Foot and column of a worktop robot arm, with its controller inside. Heights z are from the mounting face.
- Below: foot plate, joint face at z = 10, 88.9 mm pilot, eight 4.5 mm holes on a 97 mm circle, first at 22.5° from +x. An 86 mm circuit board enters here.
- Above: joint unit, 70 mm across. Its flange rests at z = 121.8. Sixteen radial M3 threads lie at z = 134.5, the first 3.75° from +y toward −x; a 2 mm pin stands 1.2 mm proud, 7.5° from +y toward +x.
- The next link, 80 mm across, seals at z = 141.2.
- Sockets centred at z = 46: four M16×1.5 in a 22 mm square facing +y, one M16×1 facing +x.
- It passes a 130 mm hole; at z = 103.5 a disc of 80.8 mm bore surrounds it.
- At z = 240.5: 120 N m and 200 N sideways.
- Splashes; 1,000 a year.

The inside has to be wider than both its openings: 98 mm for the electronics, against 89 mm at the foot and 67 mm at the joint's shoulder. A steel core could not be drawn out, so I cast it in A356 by gravity, in a die round one sand core. A thousand a year carries that die.

The general wall is 4.5 mm. It grows to 9 mm at the foot, to hold eight M4 threads, and to 5 mm round the joint's bore. A 1.5 mm shoulder at z = 121.8 carries the joint's flange, sixteen countersunk holes take its screws, and a slot takes its pin. A 0.4 mm deep groove over the screw row takes a rubber band.

The outside is 107 mm across and slopes in to an 80 mm column just under the disc. A flat pad gives the four sockets full threads on a round wall. The foot's bore has a 1.35 mm chamfer, in which an O-ring is squeezed. Both ends, both bores, the band's groove, the pad and the fifth socket's flat seat are machined.

The model, in build123d:

```python
"""Base housing."""

import math
from build123d import *

class Sizes:
    """A set of named sizes."""

    def __init__(self, **sizes):
        self.__dict__.update(sizes)


SHOULDER_Z = 240.5
COUNTER_Z = SHOULDER_Z - 137  # the counter top; the base stands on a support under it
SEAM_1 = 99
SLIP = 0.04
LEAD_IN, SEAM_GAP, RUN_GAP = 0.4, 0.6, 0.3
COARSE = {2: 0.4, 2.5: 0.45, 3: 0.5, 4: 0.7, 5: 0.8}  # ISO 261
CLEAR = {2: 2.4, 2.5: 2.9, 3: 3.4, 4: 4.5}  # ISO 273
SUNK_HEAD = 2.24  # ISO 10642, times the thread
SINK = 0.1  # a countersunk head lies this far under its face
PLATE = 7
PILOT = 1
BRIM = 1.5
HOUSING_FLANGE = 3
HOUSING_FRONT = 8
HOUSING_WALL = 1.5
CAM_GAP = 0.5
CAM_SHOULDER = 1.5
FACE_GROOVE = 1.4
END_TURNS = 2
CAM_KEY = 6
SPACER = 4
STAR_T = 1
PRESSURE_T = 0.5
BRAKE_T = STAR_T + PRESSURE_T
CODE_END = 8.7
CODE_T = 1.6
BOARD_T = 1.6
BOARD_GAP = 1.3
LID_SLEEVE = 8.5


def module(**sizes):
    """The sizes of one joint module, with those that follow from them.
    snout: how far the housing carries its shaft seal and front bearing into the flexspline; spacer: from the rotor to the brake."""
    m = Sizes(**sizes)
    m.r, m.step = m.d / 2, 360 / m.screws
    m.roll_seam = PLATE / 2 + m.row
    m.ring_row = m.roll_seam + m.row
    m.pitch_seam = m.ring_row + SPIGOT / 2
    m.dish_r, m.dowel_r = m.bolt_r - 7, m.bolt_r - 4.5
    m.hat_r = m.gear_r + 1 + BRIM
    m.plate_pilot_r, m.housing_pilot_r = m.gear_r + 0.5 + FACE_GROOVE, m.hat_r + FACE_GROOVE
    m.rigid_end, m.teeth_end = PLATE + m.screw + 0.2, PLATE + PILOT + m.teeth
    m.grip_r = m.way / 2 + 1.2
    m.case_r = m.stator_r + HOUSING_WALL
    m.flange_bolt_r = (m.r + m.case_r) / 2
    m.seat = m.gear_end + HOUSING_FLANGE + m.flange_screw + 0.2
    m.track_r = m.neck / 2 - 0.1
    m.snap_at = m.gear_end - m.snout
    m.front = m.snap_at + HOUSING_FRONT
    m.cam_r, m.cam_end = m.neck / 2 - CAM_SHOULDER, m.snap_at - CAM_GAP
    m.rotor_at = m.front + END_TURNS
    m.coils_end = m.rotor_at + m.stack + END_TURNS
    m.star_at = m.rotor_at + m.stack + m.spacer
    m.rear = m.star_at + BRAKE_T + SPACER
    m.hub_r = m.shaft / 2 + 2.5
    m.shaft_end = m.rear + CODE_END - CODE_T - RUN_GAP
    m.board_at = m.rear + CODE_END + BOARD_GAP
    m.lid_at = m.board_at + BOARD_T + LID_SLEEVE
    m.board_r, m.boss_r = m.case_r + 0.5, m.case_r - 2.2
    m.rotor_key_at = m.star_at + BRAKE_T + 1 - m.rotor_key / 2
    m.cam_key_at = m.cam_end - 0.5 - CAM_KEY / 2
    return m


SPIGOT = 9
CLOCK_PIN, CLOCK_LENGTH, CLOCK_PROUD, CLOCK_SLOT = 2, 4, 1.2, 2  # a pin in a module's rim and its slot in the shell
RING_PIN, PLATE_PIN = -1 / 6, 2 / 3  # their places, as shares of m.step
LEDGE = 1.5
LARGE = module(name="Large", d=70, row=7, band=7.7, screws=8, ring_screws=16, screw=3, screw_length=8, spigot_screw=6, ring_hole=4.4, flange_screw=3, link_screw=3, bolt_r=30,
               gear_r=25, teeth=8, gear_bolt_r=30.5, gear_end=24, race_r=28.6, roller=3, stator_r=27.5, rotor_r=18.5, stack=25.5, neck=30, shaft=25, core=15, way=12, way_at=2.4, grip=3.5,
               snout=6.5, spacer=3, rotor_key=20, torque=(0.85, 1.7), amps=(13, 26), idle_rpm=3500,
               plug_r=18, brake_r=24, ratio=101, rated=60, peak=120, speed=180, gear_size=20, gear_torque=(64, 107, 191), clutch=65, lining_r=18)
BAND_DEPTH = 0.4
SHOULDER = Sizes(pitch=LARGE, roll=LARGE, reach=SEAM_1, r=40, seam=8, dome=75, crown=25, full=2.8, blend=18, wall=3.5, soft=14,
                 rows=[(0, 33, 59, 0), (36, 27.5, 66, 3), (54, 24.5, 50, 4), (79, 40, 40, 40)])
COLUMN_R = SHOULDER.rows[-1][1]
BASE_R, BASE_WALL, BASE_RIM, BASE_TOP, BASE_SLOPE = 53.5, 4.5, 9, COUNTER_Z - 8, 16
FOOT_T = 10
FOOT_SCREW_R = 48.5
FOOT_SEAL = 1.35  # the chamfer in which the base's O-ring is squeezed
PANEL_Y, PANEL_Z, PANEL_W, PANEL_PITCH = 55, 46, 46, 22
USB_Z, USB_SEAT_R, USB_D, USB_STEM, USB_PITCH = 46, 52.4, 17, 16, 1  # the camera's socket


def polar(r, angle, z=0):
    return Vector(r * math.cos(math.radians(angle)), r * math.sin(math.radians(angle)), z)


def half_section(points, plane=Plane.XY):
    """The face through points (r, z) that is revolved about the plane's normal."""
    return Face(Wire.make_polygon([plane.from_local_coords((r, 0, z)) for r, z in points]))


def turn(points, plane=Plane.XY, mode=Mode.ADD):
    return revolve(half_section(points, plane), Axis(plane.origin, plane.z_dir), mode=mode)


def band(r0, r1, z0, z1):
    return [(r0, z0), (r1, z0), (r1, z1), (r0, z1)]


def rounded(corners):
    """A flat outline through corners (x, y, radius)."""
    with BuildSketch() as outline:
        turning = sum(a[0] * b[1] - a[1] * b[0] for a, b in zip(corners, corners[1:] + corners[:1]))
        Polygon(*[c[:2] for c in corners][::1 if turning > 0 else -1], align=None)
        for x, y, radius in corners:
            if radius:
                fillet(outline.vertices().sort_by_distance((x, y, 0))[0], radius)
    return outline.sketch


def hole(at, along, d, depth, thread=0, pitch=None, sink=0, ream=False, flat=False, blind=False):
    """A hole from "at". With "thread" it is tapped so deep, and d is the thread's size. A blind reamed hole is drilled 1 deeper."""
    pitch = pitch or COARSE.get(d)
    return Sizes(at=Vector(at), along=Vector(along), d=d, depth=depth, thread=thread, pitch=pitch, sink=sink, ream=ream, flat=flat, blind=blind,
                 drill=round(d - pitch, 2 if d < 3 else 1) if thread else round(d - 0.2, 1) if ream else d)


def drill(holes):
    """Cuts the holes from the piece that is being built."""
    cutters = []
    for h in holes:
        mouth = [(h.sink / 2, -0.1), (h.sink / 2, 0), (h.d / 2, (h.sink - h.d) / 2)] if h.sink else [(h.d / 2, -0.1)]
        wall = [(h.d / 2, h.thread), (h.drill / 2, h.thread), (h.drill / 2, h.depth)] if 0 < h.thread < h.depth else [(h.d / 2, h.depth)]
        wall += [(h.drill / 2, h.depth), (h.drill / 2, h.depth + 1)] * h.blind
        plane = Plane(h.at, z_dir=h.along)
        cutters.append(Solid.revolve(half_section([(0, -0.1), *mouth, *wall, (0, wall[-1][1])], plane), 360, Axis(h.at, h.along)))
    add(cutters, mode=Mode.SUBTRACT)


def seen_from(plane, holes):
    return [Sizes(**{**vars(h), "at": plane.from_local_coords(h.at), "along": plane.from_local_coords(h.along) - plane.origin}) for h in holes]


def radial(m, r, z, *sizes, **kind):
    """A module's row of radial holes, in its bearing ring or its output plate."""
    count, first = (m.ring_screws, m.step / 12) if z == -m.ring_row else (m.screws, -m.step / 6)
    return [hole(polar(r, a, z), polar(-1, a), *sizes, **kind) for a in (first + k * 360 / count for k in range(count))]


def clock_hole(m, depth):
    """The hole for the pin that clocks the row of screws at that depth."""
    angle = (RING_PIN if depth == m.ring_row else PLATE_PIN) * m.step
    return hole(polar(m.r, angle, -depth), polar(-1, angle), CLOCK_PIN - 0.02, CLOCK_LENGTH - CLOCK_PROUD + 0.2, ream=True, blind=True)


def clock_slot(m, plane, depth, deep=CLOCK_SLOT):
    """The floor of the slot in a bore, in which that pin slides home."""
    pin = clock_hole(m, depth)
    with BuildSketch(Plane(pin.at, x_dir=-pin.along, z_dir=(0, 0, 1)).offset(1.3 if depth < m.ring_row else -1.3), mode=Mode.PRIVATE) as slot:
        RectangleRounded(2 * deep, CLOCK_PIN + SLIP, CLOCK_PIN / 2)
    return plane.location * slot.sketch


def sunk(size):
    return SUNK_HEAD * size + 2 * SINK


def shell_row(m, r, z):
    """The countersunk holes by which a shell of outer radius r is screwed to a module."""
    return radial(m, r, z, CLEAR[m.screw], r - m.r + 0.5, sink=sunk(m.screw))


def band_groove(m, r, depth):
    return band(r - BAND_DEPTH, r + 2, -depth - m.band / 2, -depth + m.band / 2)


J1_PLANE = Plane((0, 0, SHOULDER_Z - SEAM_1 + LARGE.roll_seam), x_dir=(0, 1, 0), z_dir=(0, 0, 1))
COLUMN_TOP, BASE_FOOT = SHOULDER_Z - SEAM_1 - SEAM_GAP / 2, FOOT_T
PANEL = Plane((0, PANEL_Y, PANEL_Z), x_dir=(-1, 0, 0), z_dir=(0, 1, 0))


def base_body(stock=0):
    """The base's outside, with the pad for its sockets."""
    top, foot = COLUMN_TOP + stock, BASE_FOOT - stock
    with BuildPart() as body:
        revolve(Plane.XZ * rounded([(0, foot, 0), (BASE_R, foot, 0), (BASE_R, BASE_TOP - BASE_SLOPE, 12), (COLUMN_R, BASE_TOP, 8), (COLUMN_R, top, 0), (0, top, 0)]), Axis.Z)
        for depth, spread in ((-stock / 2, -stock / 4), (12, 6)):
            with BuildSketch(PANEL.offset(-depth)):
                RectangleRounded(PANEL_W + spread, PANEL_W + spread, 10 + spread / 2)
        loft(ruled=True)
    return body.part


def base_room(stock=0):
    seat, rim, wide, slim = J1_PLANE.origin.Z - LARGE.seat, BASE_R - BASE_RIM - stock, BASE_R - BASE_WALL, COLUMN_R - BASE_WALL
    top, foot = COLUMN_TOP + 20, BASE_FOOT - 20
    return Plane.XZ * rounded([(0, foot, 0), (rim, foot, 0), (rim, BASE_FOOT + 10 - stock, 0), (wide, BASE_FOOT + 10 + BASE_RIM - BASE_WALL, 3), (wide, BASE_TOP - BASE_SLOPE - 1.5, 8),
                               (slim, BASE_TOP - 1.5, 12), (slim, seat - 6, 0), (LARGE.r - LEDGE, seat - 3, 0), (LARGE.r - LEDGE, seat + stock, 0), (LARGE.r - stock, seat + 2 * stock, 0),
                               (LARGE.r - stock, top, 0), (0, top, 0)])


def base_holes():
    return Sizes(roll=seen_from(J1_PLANE, shell_row(LARGE, COLUMN_R - BAND_DEPTH, -LARGE.ring_row)),
                 foot=[hole(polar(FOOT_SCREW_R, 22.5 + 45 * k, BASE_FOOT), (0, 0, 1), 4, 10, thread=8.5) for k in range(8)],
                 panel=seen_from(PANEL, [hole((x * PANEL_PITCH / 2, y * PANEL_PITCH / 2, 0), (0, 0, -1), 16, 10, thread=10, pitch=1.5) for y in (1, -1) for x in (1, -1)]),
                 usb_seat=[hole((BASE_R, 0, USB_Z), (-1, 0, 0), USB_D + 3, BASE_R - USB_SEAT_R, flat=True)],
                 usb=[hole((USB_SEAT_R, 0, USB_Z), (-1, 0, 0), USB_STEM, BASE_WALL, thread=BASE_WALL, pitch=USB_PITCH)])


body = base_body()
with BuildPart() as part:
    add(body)
    revolve(base_room(), Axis.Z, mode=Mode.SUBTRACT)
    turn(band_groove(LARGE, COLUMN_R, LARGE.ring_row), J1_PLANE, mode=Mode.SUBTRACT)
    for end, size in ((0, FOOT_SEAL), (-1, LEAD_IN)):
        chamfer(part.edges().filter_by(GeomType.CIRCLE).group_by(Axis.Z)[end].sort_by(SortBy.RADIUS)[0], size)
    extrude(clock_slot(LARGE, J1_PLANE, LARGE.ring_row), SPIGOT, mode=Mode.SUBTRACT)
    for group in vars(base_holes()).values():
        drill(group)

result = part.part
```
